The cable of a valve's plug is sealed by a rubber grommet that a nut squeezes. We need that nut. A fitter tightens it by hand, on site, on a cable 7 to 9 mm thick.

Count from the mouth of the plug's cable entry. The entry has an M20x1.5 female thread, 9 mm deep. Inside lies the grommet, 18 mm outside and 9 mm bore, and on it a steel washer, 18 mm outside and 10.5 mm bore. The washer's outer face is 6.9 mm inside the mouth before squeezing. On the thinnest cable it has to go in by a further 0.9 mm, so the nut must not meet the mouth before that.

It is used indoors on machines, at -10 to 50 °C, with splashing water. The plug's shell is glass-filled nylon. Yearly quantity: 30,000.

The nut has to squeeze rubber for years without its thread creeping, in the same surroundings as the shell, so it is moulded in glass-filled nylon as well. Two slides form the outside thread, which avoids unscrewing it from the mould.

The threaded shank is 8.3 mm long. With its end on the washer, 6.9 mm inside the mouth, the head still stands 1.4 mm off. That covers the 0.9 mm which a 7 mm cable needs.

The shank's bore is 15.5 mm, so its end presses on the outer part of the 18 mm washer, which spreads the load over the grommet. The bore runs 4.7 mm on into the head to save material. The end wall has an 11.5 mm hole, 1.25 mm clear all round a 9 mm cable.

The head is 25 mm across and 8.7 mm long, with ten shallow flutes for the fingers and a 0.9 mm round at its outer edges.

The part in OpenSCAD (millimetres):

```openscad
// Gland nut. z = 0 is the head's underside, 1.4 mm outside the entry's mouth
// before squeezing; +z points out of the entry, and the shank runs toward -z.

$fn = 96;

DRAFT = 1;
BORE_DRAFT = 0.5;
GLAND_D = 25;
GLAND_L = 8.7;
GLAND_FLUTES = 10;
CABLE_HOLE = 11.5;
GLAND_THREAD = 20;
GLAND_SHANK = 8.3;
GLAND_BORE = 15.5;
GLAND_FACE = 4;
GLAND_ROUND = 0.9;

rim = GLAND_D / 2;
hole = CABLE_HOLE / 2;
bore = GLAND_BORE / 2;

function lean(length, angle = DRAFT) = length * tan(angle);

function arc(centre, radius, from, to, steps = 24) =
    [for (i = [0:steps])
        let (a = from + (to - from) * i / steps)
        centre + radius * [cos(a), sin(a)]];

// Finger grooves round a nut, deeper toward +z.
module flutes(outside, count, radius, depth, length, start) {
    for (i = [0:count - 1])
        rotate([0, 0, start + i * 360 / count])
            translate([outside / 2 + radius - depth, 0, 0])
                cylinder(r1 = radius, r2 = radius + lean(length), h = length);
}

module section() {
    // From a drafted top corner to the centre of its rounding
    inset = GLAND_ROUND * tan((90 - DRAFT) / 2);
    round_z = GLAND_L - GLAND_ROUND;

    polygon(concat(
        [
            [bore, -GLAND_SHANK],
            [GLAND_THREAD / 2, -GLAND_SHANK],
            [GLAND_THREAD / 2, 0],
            [rim - 0.8, 0],
            [rim, 1]
        ],
        arc([rim - lean(GLAND_L) - inset, round_z], GLAND_ROUND, DRAFT, 90),
        arc([hole + lean(GLAND_FACE) + inset, round_z], GLAND_ROUND, 90, 180 - DRAFT),
        [
            [hole, GLAND_L - GLAND_FACE],
            [bore - lean(GLAND_SHANK + GLAND_L, BORE_DRAFT), GLAND_L - GLAND_FACE]
        ]
    ));
}

difference() {
    rotate_extrude() section();
    flutes(GLAND_D, GLAND_FLUTES, 4, 0.7, GLAND_L, 0);
}
```
